Please design the lower deck of a small six-wheel robot. It ties three axle brackets together and carries the wiring. Datum: the deck's centre, x along the robot.

- Axle brackets hang below at x = -105, 0 and 105. Each takes four M3 screws, at 11 mm fore and aft of its centre and 10 mm to each side.
- Eight M3 standoffs stand on top at x = ±21 and ±131, y = ±36.
- At each axle a sloping shock, 14 mm across, passes through the deck's plane on both sides. It comes as near as 29 mm to the centre line. Two 1.8 mm wires rise beside it.
- Raised wheels come within 69 mm of the centre line, and the tyres span 286 mm lengthwise.

Two stalled motors push an axle bracket with 26 N fore and aft. Owners will bolt on M3 parts of their own. Use is dry but gritty. We need 5,000 a year.

This is a flat plate with many holes, so at 5,000 a year it is pierced and blanked from strip, then painted. I use 2 mm 5052 aluminium, which is light and resists corrosion.

The outline is 280 x 90 mm: inside the tyres' length, and 9 mm beyond the standoffs' centres. Six notches, 32 mm long, run in from the edges to 24 mm from the centre line. That leaves 5 mm to the shock at its nearest and 9 mm on each side of it for the wires. A strip 48 mm wide remains at each axle for the bracket's four screws. The notch corners have a 4 mm radius, so that they don't start cracks. The radius doesn't keep the blanked edges from cutting the wires: the notches and the 10 mm holes must be deburred on both faces before painting.

The rest carries 3.2 mm holes on a grid of 14 x 12 mm for the owner's parts. The end columns stand 12 mm from the next ones, and the standoffs use holes of the same grid. A grid hole is left out where less than 1.7 mm of metal would remain beside a notch or another hole. There are also two 10 mm holes at x = ±52.5.

The part in FreeCAD (millimetres):

```python
"""Lower deck."""

import math
import FreeCAD as App
import Part
from FreeCAD import Vector

T = 2  # thickness of the sheet
M3_CLEAR = 3.2
DECK_L = 280
DECK_W = 90
GRID_X, GRID_Y, GRID_COLUMNS, GRID_ROWS, END_X = 14, 12, 18, 7, 131
GRID_WEB = 1.7  # least metal round a grid hole
AXLE_PITCH = 105
AXLES = (-AXLE_PITCH, 0, AXLE_PITCH)
NOTCH_L, NOTCH_Y, NOTCH_R = 32, 24, 4  # for the shocks, in the lower deck
WIRE_HOLE_D, WIRE_HOLE_X = 10, 52.5
FORK_BOLTS = [(-11, 0), (11, 0), (0, -10), (0, 10)]


def holes(points, diameter=M3_CLEAR):
    return [Part.makeCylinder(diameter / 2, T, Vector(x, y, 0)) for x, y in points]


def clear_of(cut_outs, x, y):
    """Whether a hole there leaves a web to the cut-outs, each given by its middle, length and width."""
    return all(math.hypot(max(abs(x - u) - l / 2, 0), max(abs(y - v) - w / 2, 0)) >= M3_CLEAR / 2 + GRID_WEB for (u, v), l, w in cut_outs)


def deck_grid(others, cut_outs):
    """The grid's holes that leave a web to the other holes and the cut-outs."""
    columns = [-END_X, *((i - (GRID_COLUMNS - 1) / 2) * GRID_X for i in range(GRID_COLUMNS)), END_X]
    grid = [(x, (j - (GRID_ROWS - 1) / 2) * GRID_Y) for x in columns for j in range(GRID_ROWS)]
    return [p for p in grid if all(math.dist(p, q) >= M3_CLEAR + GRID_WEB for q in others) and clear_of(cut_outs, *p)]


bolts = [(x + dx, dy) for x in AXLES for dx, dy in FORK_BOLTS]
notches = [(x, s * (NOTCH_Y + DECK_W / 2)) for x in AXLES for s in (-1, 1)]
wire_holes = [(-WIRE_HOLE_X, 0), (WIRE_HOLE_X, 0)]
cut_outs = [(p, NOTCH_L, DECK_W) for p in notches] + [(p, WIRE_HOLE_D, WIRE_HOLE_D) for p in wire_holes]

deck = Part.makeBox(DECK_L, DECK_W, T, Vector(-DECK_L / 2, -DECK_W / 2, 0))
deck = deck.cut([Part.makeBox(NOTCH_L, DECK_W, T, Vector(x - NOTCH_L / 2, y - DECK_W / 2, 0)) for x, y in notches])
deck = deck.makeFillet(NOTCH_R, [e for e in deck.Edges if e.BoundBox.ZLength > T / 2])
deck = deck.cut(holes(wire_holes, WIRE_HOLE_D) + holes(bolts + deck_grid(bolts, cut_outs)))

result = deck
Part.show(result)
```
